On our walking legs a drive pulls on a short lever that stands out from the rear of a square leg tube. The tube is 6061, 45 mm wide, with a 2.5 mm wall and 2 mm outer corners. The wall is too thin to take the lever directly, so design the piece that goes between.

The lever is a 10 mm aluminium plate standing upright on the tube's centreline. Its foot is 24 mm long at the hip and 22 mm at the knee, measured along the tube, with a tenon within 1 mm of the middle, 14 mm long and 5 mm deep. The drive's pin is up to 31.5 mm from the tube's face, and the peak force there is 1,580 N either way along the tube. At the knee the foot's upper end is level with the end of the tube, where a bearing block of the same width is welded on. At the hip a 4 mm plate is welded flat to each side of the tube afterwards, and stands out to the rear on both sides of the lever. Four a year: one for each hip and knee lever.

The lever brings a moment of 1,580 x 31.5 = 50 N m. On the bare wall it would press and pull in the middle of a 40 mm wide panel, only 2.5 mm thick. The saddle carries it sideways to the tube's side walls, which are stiff in that direction.

It is a 40 x 32 mm plate of 6061-T6, 6 mm thick, laser cut and welded on. At 40 mm wide its side edges lie right at the side walls and leave 2.5 mm on each side for the bead: 0.5 mm of flat, then the tube's rounded corner. At the hip the saddle is welded on before the side plates, and its beads must not stand proud of the tube's sides. At 32 mm long it gives the lever's foot at least 4 mm at each end for its own weld. At the knee its top 6 mm lies on the bearing block, so the seam between block and tube must be ground flush there first.

A slot of 10.3 x 14.3 mm takes the tenon with 0.15 mm all round, so the lever locates itself before welding. The tenon is 5 mm deep, so it stays 1 mm off the tube. I estimate 80 MPa at peak load, to be tested.

The part in CadQuery (millimetres):

```python
"""Lever saddle. Welded along the tube's corners, it takes the lever's moment into the side walls: an estimated 80 MPa at the peak force of 1,580 N"""

import cadquery as cq

LEVER_T = 10
TENON_L = 14
TENON_PLAY = 0.3
LEVER_SADDLE_W, LEVER_SADDLE_L, LEVER_SADDLE_T = 40, 32, 6

result = (
    cq.Workplane("XY")
    .rect(LEVER_SADDLE_W, LEVER_SADDLE_L)
    .extrude(LEVER_SADDLE_T)
    .edges("|Z")
    .fillet(3)
    .cut(
        cq.Workplane("XY")
        .rect(LEVER_T + TENON_PLAY, TENON_L + TENON_PLAY)
        .extrude(LEVER_SADDLE_T)
    )
)
```
